We need a small support for the inside of the autoclave's skirt, a 0.8 mm stainless shell of 142.7 mm inside radius. Three of them carry the vessel. The vessel's own lugs land on top, each held by an M5 screw that comes up from below, 14.7 mm in from the shell. Those lugs are welded on, so expect their holes to be up to 1 mm out. A fourth support holds a ceramic terminal block under it, 18 mm deep radially and centred on the same 14.7 mm, by an M5 screw into a square weld nut (9 x 9 mm) on top. Each vessel support takes 60 N downward. The base is warm and can be damp. Four go into each unit, so 16,000 a year.

One shape has to serve both jobs, so I make a plain angle in 2 mm 304, which welds to the stainless shell and needs no coating. At 16,000 a year a progressive die pays.

The leg is 16 mm long and points down, which leaves the top face free for the vessel's lug or the weld nut. It is 16 mm wide, so its flat back stands only 0.2 mm off the curved shell at the middle, close enough for spot welds.

The shelf reaches 22 mm, 7.5 mm past the hole centre. The hole is 7 mm: it gives an M5 screw 1 mm of play all round, and the 9 mm nut still covers it.

At the bend, 60 N × 14.5 mm over 16 × 2² / 6 mm³ gives 82 MPa, well below the yield of annealed 304. The bend has a 2 mm inside radius, one thickness, which the die forms without cracking.

The model, in FreeCAD:

```python
"""Tab."""

import FreeCAD as App
import Part
from FreeCAD import Vector

THICK = 2
NUT_HOLE = 7
TAB_W = 16
TAB_LEG = 16
TAB_END = 7.5
SHORT_TAB = 14.5

hole = NUT_HOLE
t = THICK
reach = SHORT_TAB


def edges_at(shape, point):
    return [e for e in shape.Edges if e.CenterOfMass.distanceToPoint(point) < 1e-4]


y = -TAB_W / 2
profile = Part.makePolygon([
    Vector(reach + TAB_END, y, 0),
    Vector(0, y, 0),
    Vector(0, y, -TAB_LEG),
    Vector(t, y, -TAB_LEG),
    Vector(t, y, -t),
    Vector(reach + TAB_END, y, -t),
    Vector(reach + TAB_END, y, 0),
])
tab = Part.Face(profile).extrude(Vector(0, TAB_W, 0))

# each bend has one thickness inside
tab = tab.makeFillet(2 * t, edges_at(tab, Vector(0, 0, 0)))
tab = tab.makeFillet(t, edges_at(tab, Vector(t, 0, -t)))

result = tab.cut(Part.makeCylinder(hole / 2, t, Vector(reach, 0, -t)))
Part.show(result)
```
